We need the front left post of a cabinet frame, on the side where the door locks. It stands between a floor and a top sheet, 1,796 mm apart, and may take up 40 x 40 mm in the corner.

Depths are from the frame's front, heights from its underside:
- Door gasket: on the front face, 9 to 20 mm from the outer side; from there, level strips run inward at heights 15 to 26 and 1,774 to 1,785.
- Side panel: gasket on the outer side, 5 to 13 mm deep, with level strips running back from it at heights 5 to 13 and 1,787 to 1,795; M6 screws 22 mm deep at heights 115, 900 and 1,685.
- Six rack rails and four lock keepers: on the side facing the interior, each with two 5.5 mm tapping screws 25 mm apart, 25 mm deep. All sit on steps of 25 mm between heights 50 and 1,750, and the racks may be rearranged from order to order.

When the 240 kg cabinet is lifted, each post carries 589 N. A keeper can pull forward with 230 N. Volume: 150 a year.

Two gaskets and a row of racks need three flat faces, so the post is a channel folded from 2 mm DC01. Its web faces the door, one leg the side panel and the other the interior. The rear stays open, which gives access to the nuts inside. The outer bend radius is 4 mm, so both gaskets land on flat metal. Only the door gasket's level strips cross the inner bend; there the corner between the post and the rims of floor and top is welded full and ground flush. The side panel's level strips cross the joint between the outer leg's rear edge and the rims, which is welded and ground likewise.

The load hardly matters. At mid height, where two holes meet, about 200 mm² is left: 589 / 200 = 2.9 MPa.

The inner leg has 69 holes of 4.4 mm at a pitch of 25 mm, and the tapping screws cut their own thread in them. Rails and keepers use 20; the rest let racks move without a new drawing, and a laser cuts them at little cost. The outer leg has three 8.7 mm holes for M6 clinch nuts, since 2 mm of sheet is too thin for a good M6 thread.

The post is welded to floor and top, then powder coated with the frame.

The part in build123d (millimetres):

```python
"""Lock upright, about its outer front corner at mid height: z = 0 lies 900 above the frame's underside."""

from build123d import *

SHEET = 2  # frame, door, panels, plinth, rails, shelves
PILOT = 4.4
CLINCH_HOLE = 8.7  # M6 clinch nut
HEIGHT = 1800
POST = 40  # section of the uprights, and height of the rims of floor and top
GRID, GRID_HOLES, GRID_IN = 25, 69, 25  # cabinet frame holes at 25
PANEL_SCREW_IN, PANEL_SCREW_Z = 22, (-785, 0, 785)
CUT = Mode.SUBTRACT
CENTRE = ((0, 0),)


def span(size, middle=0):
    return middle - size / 2, middle + size / 2


def drill(d, at=CENTRE, plane=Plane.XY, depth=None):
    """Holes square to a plane: through, or to a depth."""
    with Locations(*[plane.location * Pos(*p) for p in at]):
        Hole(d / 2, depth)


def fold(points, t, plane, limits):
    """Sheet of thickness t along a middle line on a plane, bent to an inside radius of t at each corner."""
    line = [Vector(*p) for p in points]
    ways = [(b - a).normalized() for a, b in zip(line, line[1:])]
    pairs = list(zip([ways[0], *ways], [*ways, ways[-1]]))
    mitres = [Vector(-(a + b).Y, (a + b).X) * (t / 2 / (1 + a.dot(b))) for a, b in pairs]
    left, right = ([p + m * s for p, m in zip(line, mitres)] for s in (1, -1))
    with BuildSketch(plane.offset(min(limits))) as section:
        Polygon(*[(p.X, p.Y) for p in right + left[::-1]], align=None)
        for k in range(1, len(line) - 1):
            inner, outer = (left[k], right[k]) if ways[k - 1].cross(ways[k]).Z > 0 else (right[k], left[k])
            fillet(section.vertices().sort_by_distance(inner)[0], t)
            fillet(section.vertices().sort_by_distance(outer)[0], 2 * t)
    extrude(section.sketch, amount=abs(limits[1] - limits[0]), dir=plane.z_dir)


t = SHEET
with BuildPart() as part:
    fold([(t / 2, POST), (t / 2, t / 2), (POST - t / 2, t / 2), (POST - t / 2, POST)], t, Plane.XY, span(HEIGHT - 2 * t))
    with BuildSketch(Plane.YZ.offset(POST)):
        with Locations((GRID_IN, 0)), GridLocations(0, GRID, 1, GRID_HOLES):
            Circle(PILOT / 2)
    extrude(amount=-t, mode=CUT)
    drill(CLINCH_HOLE, [(PANEL_SCREW_IN, z) for z in PANEL_SCREW_Z], Plane.YZ, t)

result = part.part
```
